- Closes the blind end of a battery housing on a vehicle that dives to 1,200 m: 12.1 MPa outside, about 1 bar inside.
- The tube is aluminium, 280 mm outside. Its end is bored to 255 mm H8 for 28 mm, with a lead-in chamfer.
- The tube's end face has eight M6 threads on a 267.5 mm circle, the first at 22.5°. They are masked when the tube is anodised, so they conduct.
- A zinc anode, 60 mm across, sits on the cap's outer face 85 mm above the axis, on an M8 screw. Cap and tube must share it electrically.
- No cables pass here. The nearest cell rack is well clear.
- It comes off for service and must seal again each time.
- 40 a year.

Pressure holds the cap on, so its thickness follows from bending. A disc supported at the edge of the bore, 128 mm radius and 46 mm thick, sees 1.24 x 12.1 x (128 / 46)² = 116 MPa. 6061-T6 yields at about 276.

The 46 mm is split into a 20 mm flange that bears on the tube's end and a 26 mm spigot that fills the bore. The spigot carries two O-rings of 3.53 mm cord in grooves 2.8 mm deep, an 18 per cent squeeze. The second ring backs up the first.

It is turned from a sawn disc and hard anodised. Eight M6 screws only hold it at the surface. Serrated washers on bare seats under their heads bond the cap to the screws, and these to the tube's bare threads. The anode's seat and its M8 thread are masked for anodising too, or the hard coat would insulate the anode. The anode's M8 hole is blind and leaves 25 mm of metal, so no leak path crosses the cap.

The flange is flush with the tube, and the anode's thread, 85 mm off centre, would pull the cap askew against two tight O-rings. So two M6 threads pass through the flange to draw it off squarely, on the 267.5 mm circle at 0° and 180°, midway between screws. First the vent in the housing's other cap is opened and the eight screws come out. Then two M6 x 45 screws, threaded up to the head and turned in step, press on the tube's end. They lift the cap by more than 20 mm; the second ring's groove ends 19.4 mm inside the tube, so both rings come free. The cap's own M6 x 35 screws won't do: only 24 mm of each is threaded, so in the 20 mm flange they would stop after 4 mm. The two threads are masked for anodising, since the hard coat would tighten them, and are kept greased. They lie outside the O-rings, so they open no leak path.

The model, in build123d:

```python
"""Battery end cap. z runs into the tube from the tube's end face, at z = 0; y points up."""

import math
from functools import cache
from typing import NamedTuple
from build123d import *

BATTERY_D = 280
END_FLANGE, END_SPIGOT, END_PLAY, END_SCREWS = 20, 26, 0.12, 8  # H8/f7
BATTERY_SEAT_D = 255
CORD, CORD_ZS = 3.53, (7.5, 17)
CAP_ANODE_YS = (85, 18)  # above the axis of a battery housing and of the electronics housing
Z = Vector(0, 0, 1)
COARSE = {3: 0.5, 4: 0.7, 5: 0.8, 6: 1, 8: 1.25, 10: 1.5, 12: 1.75}
CLEARANCE = {3: 3.4, 4: 4.5, 5: 5.5, 6: 6.6, 8: 9, 10: 11, 12: 13.5}
CAP = "ISO4762"
SUNK = "ISO10642"
SHOULDER = "ISO7379"
LOW_SHOULDER = "DIN923"
SHOULDERS = {(SHOULDER, 6): (8, 11, 13, 5.5), (LOW_SHOULDER, 6): (8, 9, 13, 3.1)}
PIN_PLAY = 0.4
CONTACT_WASHERS = {4: (4.3, 7, 0.5), 5: (5.3, 9, 0.6), 6: (6.4, 10, 0.7)}


def spot(place, point):
    return (place * Pos(Vector(point))).position


def heading(place, way):
    return spot(place, way) - place.position


def facing(origin, z_dir, x_dir=None):
    return Plane(origin=origin, x_dir=x_dir, z_dir=z_dir).location


def polar(radius, angle, z=0):
    return Vector(radius * math.cos(math.radians(angle)), radius * math.sin(math.radians(angle)), z)


class Bore(NamedTuple):
    """A drilled hole. A blind one ends in the drill's point; a thread is drawn at its major diameter."""

    at: Vector
    along: Vector
    d: float
    depth: float
    blind: bool = False
    tap: float = 0
    tap_depth: float = 0
    pitch: float = 0
    countersink: float = 0
    reamed: bool = False


def tapped(at, along, d, length, through=0, pitch=0):
    """A thread of that length, in a blind hole or in one through so much material."""
    step = pitch or COARSE[d]
    return Bore(Vector(at), Vector(along), round(d - step + 0.01, 1), through or length + 3 * step, not through, d, length, pitch)


class Screws(NamedTuple):
    """Like screws, each at a point of the clamped piece's outer face, with the way that it goes in."""

    standard: str
    d: int
    length: float
    grip: float
    seats: list

    @property
    def shoulder(self):
        return SHOULDERS.get((self.standard, self.d))

    @property
    def name(self):
        return f"{self.standard} shoulder screw {self.shoulder[0]} x {self.grip:g}, M{self.d}" if self.shoulder else f"{self.standard} M{self.d}x{self.length}"

    def on(self, *places):
        return self._replace(seats=[(spot(place, at), heading(place, way)) for place in places for at, way in self.seats])

    def within(self, place):
        return self.on(place.inverse())

    def where(self, test):
        return self._replace(seats=[(at, way) for at, way in self.seats if test(at)])

    def clear(self, depth=0):
        countersink = 2.24 * self.d if self.standard == SUNK else 0
        d = self.shoulder[0] + PIN_PLAY if self.shoulder else CLEARANCE[self.d]
        return [Bore(at, way, d, depth or self.grip, countersink=countersink) for at, way in self.seats]

    def threads(self, through=0):
        length = math.ceil(self.length - self.grip + 1.5 * COARSE[self.d])
        return [tapped(at + way * self.grip, way, self.d, min(length, through) if through > length + 6 else through or length, through) for at, way in self.seats]


def screws(standard, d, length, grip, way, points):
    return Screws(standard, d, length, grip, [(Vector(point), Vector(way)) for point in points])


@cache
def cutter(d, depth, blind, tap, tap_depth, countersink):
    r, mouth, run_out = d / 2, (countersink or tap or d) / 2, 0 if blind else 1
    points = [(0, -1), (mouth, -1)]
    if countersink:
        points += [(mouth, 0), (r, mouth - r)]
    if tap and tap_depth >= depth:
        r = mouth
    elif tap:
        points += [(mouth, tap_depth), (r, tap_depth)]
    points += [(r, depth + run_out), (0, depth + run_out + blind * r / math.tan(math.radians(59)))]
    with BuildPart() as part:
        with BuildSketch(Plane.XZ):
            Polygon(*points, align=None)
        revolve(axis=Axis.Z)
    return part.part


def drill(bores):
    """Cuts the holes from the piece that is being built."""
    add([facing(b.at, b.along) * cutter(b.d, b.depth, b.blind, b.tap, b.tap_depth, b.countersink) for b in bores], mode=Mode.SUBTRACT)


class Turned(NamedTuple):
    """A round piece: its outside and inside as (radius, z) with z rising; a third number is the radius of an arc to that point."""

    outside: list
    inside: list = []


def section(turned):
    inside = turned.inside or [(0, turned.outside[0][1]), (0, turned.outside[-1][1])]
    points = [*turned.outside, *inside[::-1], turned.outside[0]]
    with BuildSketch(Plane.XZ) as sketch:
        with BuildLine():
            for a, b in zip(points, points[1:]):
                if len(b) > 2:
                    RadiusArc(a[:2], b[:2], -b[2])
                elif a[:2] != b:
                    Line(a[:2], b)
        make_face()
    return sketch.sketch


def ring_groove(radius, z, cord):
    """The gland of a piston O-ring: 18 per cent squeeze, seven tenths filled."""
    root, half = round(radius - 0.82 * cord, 1), round(1.33 * cord, 1) / 2
    return root, z - half, z + half


def grooved(radius, grooves):
    return [point for root, z0, z1 in grooves for point in ((radius, z0), (root, z0), (root, z1), (radius, z1))]


CAP_ANODES = [facing((0, y, -END_FLANGE), -Z) for y in CAP_ANODE_YS]
ANODE_SCREWS = screws(CAP, 8, 25, 12, -Z, [(0, 0, 12)])


def end_screws(size, d, seat_d):
    grip = END_FLANGE + CONTACT_WASHERS[size][2]
    return screws(CAP, size, 35, grip, Z, [polar((d + seat_d) / 4, (k + 0.5) * 360 / END_SCREWS, -grip) for k in range(END_SCREWS)])


BATTERY_SCREWS = end_screws(6, BATTERY_D, BATTERY_SEAT_D)


def cap_grooves(seat_d):
    return [ring_groove(seat_d / 2, z, CORD) for z in CORD_ZS]


def cap_profile(d, seat_d):
    spigot = (seat_d - END_PLAY) / 2
    rim = [(d / 2 - 1, -END_FLANGE), (d / 2, 1 - END_FLANGE), (d / 2, -0.5), (d / 2 - 0.5, 0), (spigot, 0)]
    return Turned([*rim, *grooved(spigot, cap_grooves(seat_d)), (spigot, END_SPIGOT - 2), (spigot - 1, END_SPIGOT)])


BATTERY_CAP = cap_profile(BATTERY_D, BATTERY_SEAT_D)
# Screws in these two threads press on the tube's end and draw the cap off squarely. Masked for anodising.
JACK_THREADS = [tapped(polar((BATTERY_D + BATTERY_SEAT_D) / 4, angle, -END_FLANGE), Z, 6, END_FLANGE, END_FLANGE) for angle in (0, 180)]
BATTERY_END_BORES = BATTERY_SCREWS.clear() + ANODE_SCREWS.on(CAP_ANODES[0]).threads() + JACK_THREADS
turned = BATTERY_CAP
bores = BATTERY_END_BORES

with BuildPart() as part:
    revolve(section(turned), Axis.Z)
    if bores:
        drill(bores)

result = part.part
```
